In the swivelling wheel unit of a robot vacuum cleaner, an upright spindle drives a level axle at the same speed. Their axes cross at right angles. One gear design is to serve on both shafts and mesh with itself. Distances run from the crossing point along the gear's own shaft.

- Shaft: a knurled seat of 3.5 mm from 7.2 to 10.9 mm, ending against a 5 mm shoulder at 7.2 mm. The gear is pressed on from the far end.
- A housing wall takes the end thrust, at 11.5 mm on the spindle and 11.7 mm on the axle.
- Room: 8.6 mm around the shaft.
- Duty: 110 rpm and 0.033 N m for 90 minutes at a time; 0.15 N m for two seconds when the drive jams. Greased, closed in, little dust.
- 60,000 a year.

Equal speeds at a right angle, from one design, mean a mitre gear with a 45° pitch cone. Twenty teeth of module 0.75 give a pitch diameter of 15 mm, and 16.3 mm overall, within the room.

A jam is the worst case. At the teeth's mean radius of 6.4 mm, 0.15 N m is 23 N. Over a face of 3.2 mm, with a mean module of 0.64 and a form factor of 0.35, the root sees 23 / (3.2 x 0.64 x 0.35), about 32 MPa. Acetal carries that briefly and runs well in grease; at this number moulded teeth are also far cheaper than cut ones.

The front is dished, so that the hub starts at 7.2 mm, on the shaft's shoulder, while the teeth reach nearer the crossing point. The bore is 3.42 mm for a press on the knurl. At the back a short hub takes the thrust, and a ring-shaped recess keeps the section even, so the teeth cool without sinking.

The part in build123d (millimetres):

```python
"""Mitre gear. The apex of its pitch cone is the origin."""

from math import acos, cos, pi, radians, sin, sqrt, tan
from build123d import *

ADD = Mode.ADD
CUT = Mode.SUBTRACT
ORIGIN = [(0, 0)]
DRAFT = 1
FINE_DRAFT = 0.6
LEAD = 0.3
GRIP = 0.08
SEAT_D = 3.5
MITRE_M, MITRE_Z, MITRE_DISH, MITRE_BACK, MITRE_HUB = 0.75, 20, 7.2, 10.4, 11.4
MODULE, THINNING, PRESSURE = 0.5, 0.05, 20


def turned(profile, at=ORIGIN, mode=ADD, arc=360, mid=180):
    """Revolves (r, z) or (r, z, fillet) corners about an upright axis at each place; an arc lies evenly about the bearing mid."""
    with BuildPart(mode=Mode.PRIVATE) as one:
        with BuildSketch(Plane.XZ.rotated((0, 0, mid - arc / 2))) as section:
            Polygon(*[p[:2] for p in profile], align=None)
            for r, z, radius in (p for p in profile if len(p) == 3):
                fillet(section.vertices().sort_by_distance((r, z, 0))[0], radius)
        revolve(axis=Axis.Z, revolution_arc=arc)
    with Locations(*at):
        add(one.part, mode=mode)


def lean(length, draft=DRAFT):
    return abs(length) * tan(radians(draft))


def hole(at, d, mouth, end, lead=LEAD, both=False, land=None):
    """A cored hole with a lead-in at its mouth, or at both ends. With land, it is d across for that depth only, and has draft beyond."""
    way = 1 if end > mouth else -1
    near = [(d / 2 + lead, mouth), (d / 2, mouth + way * lead)] if lead else [(d / 2, mouth)]
    far = [(d / 2, end - way * lead), (d / 2 + lead, end)] if both else [(d / 2, end)]
    if land:
        far = [(d / 2, mouth + way * land), (d / 2 - lean(abs(end - mouth) - land, FINE_DRAFT), end)]
    turned([(0, mouth), *near, *far, (0, end)], at, CUT)


def flank(m, teeth, r):
    """Half the angle that an involute tooth takes up at the radius r."""
    pitch, involute = m * teeth / 2, lambda a: tan(a) - a
    return (pi * m / 2 - THINNING * m / MODULE) / (2 * pitch) + involute(radians(PRESSURE)) - involute(acos(min(1, pitch * cos(radians(PRESSURE)) / r)))


def hollow_face(inner, outer, face, floor):
    """A ring-shaped recess that keeps a wheel's walls even."""
    turned([(inner, face), (outer, face), (outer - 0.1, floor), (inner + 0.1, floor)], mode=CUT)


r, slant = MITRE_M * MITRE_Z / 2, sqrt(0.5)
cone, teeth = r / slant, MITRE_Z / slant
tip = (r + MITRE_M * slant, r - MITRE_M * slant)
with BuildPart(mode=Mode.PRIVATE) as gap:
    for k in (0.55, 1.25):
        with BuildSketch(Plane(origin=(0, 0, 2 * r * k), x_dir=(slant, 0, -slant), z_dir=(slant, 0, slant))):
            with BuildLine():
                spots = [(k * u, pi / teeth - flank(MITRE_M, teeth, u)) for u in (cone - 1.25 * MITRE_M, cone, cone + 1.15 * MITRE_M)]
                left, right = ([(u * cos(a), side * u * sin(a)) for u, a in spots] for side in (-1, 1))
                ThreePointArc(*left)
                Line(left[2], right[2])
                ThreePointArc(*right[::-1])
                Line(right[0], left[0])
            make_face()
    loft(ruled=True)
with BuildPart() as gear:
    turned([(0, MITRE_DISH), (3.3, MITRE_DISH), (0.7 * tip[0], 0.7 * tip[1]), tip, (tip[0] + 0.1, MITRE_BACK), (3.2, MITRE_BACK),
            (3.1, MITRE_HUB), (0, MITRE_HUB)], mid=189)
    hollow_face(3.3, 5.8, MITRE_BACK, MITRE_BACK - 1.5)
    with PolarLocations(0, MITRE_Z):
        add(gap.part, mode=CUT)
    hole(ORIGIN, SEAT_D - GRIP, MITRE_DISH, MITRE_HUB)

result = gear.part
```
